Two pegs at the low edge of a sloping tray stop a laptop from sliding off. At the steepest slope, 62 degrees, the whole downhill pull of a 4 kg laptop may rest on one of them: 34 N. The tray is 9 mm MDF and can be drilled and countersunk from below; there is no access from above once a laptop is on.

A rubber sleeve with a wall of about 1.3 mm covers the peg's side, so that the laptop is not scratched. It must not ride up and come off. The top of the peg stays in view and should look clean. Laptop bodies are mostly 15 to 25 mm thick. 6,000 a year.

At 20 mm high, the peg stops most laptop bodies over nearly their whole thickness. Its core is 11 mm in diameter, and a cap 13 mm across and 1 mm thick keeps the sleeve from riding up.

It is turned from 6061 aluminium bar, drilled and tapped from the foot. The bare metal cap needs no coating, and its edge is chamfered by 0.3 mm.

An M4 × 16 countersunk screw from below passes the 9 mm tray and engages 7 mm of thread. The thread is 10 mm deep in a 13 mm hole, so the screw clamps before it bottoms. With 34 N near the top, the peg tips about its foot's rim: 34 × 19 / 5.2 gives some 125 N in the screw, which is little for M4.

The model, in FreeCAD:

```python
"""Peg."""

import FreeCAD as App
import Part
from FreeCAD import Vector

PEG_D = 13
PEG_H = 20
PEG_CORE, PEG_CAP, PEG_CHAMFER = 11, 1, 0.3
PEG_SCREW_D = 4
PEG_THREAD, PEG_DRILL, PEG_DRILL_DEPTH = 10, 3.3, 13

core = Part.makeCylinder(PEG_CORE / 2, PEG_H - PEG_CAP)
cap = Part.makeCylinder(PEG_D / 2, PEG_CAP, Vector(0, 0, PEG_H - PEG_CAP))
peg = core.fuse(cap)

end_edges = [
    e for e in peg.Edges
    if e.BoundBox.ZMax < 0.01 or e.BoundBox.ZMin > PEG_H - 0.01
]
peg = peg.makeChamfer(PEG_CHAMFER, end_edges)

peg = peg.cut(Part.makeCylinder(PEG_DRILL / 2, PEG_DRILL_DEPTH))
peg = peg.cut(Part.makeCylinder(PEG_SCREW_D / 2, PEG_THREAD))

result = peg
Part.show(result)
```
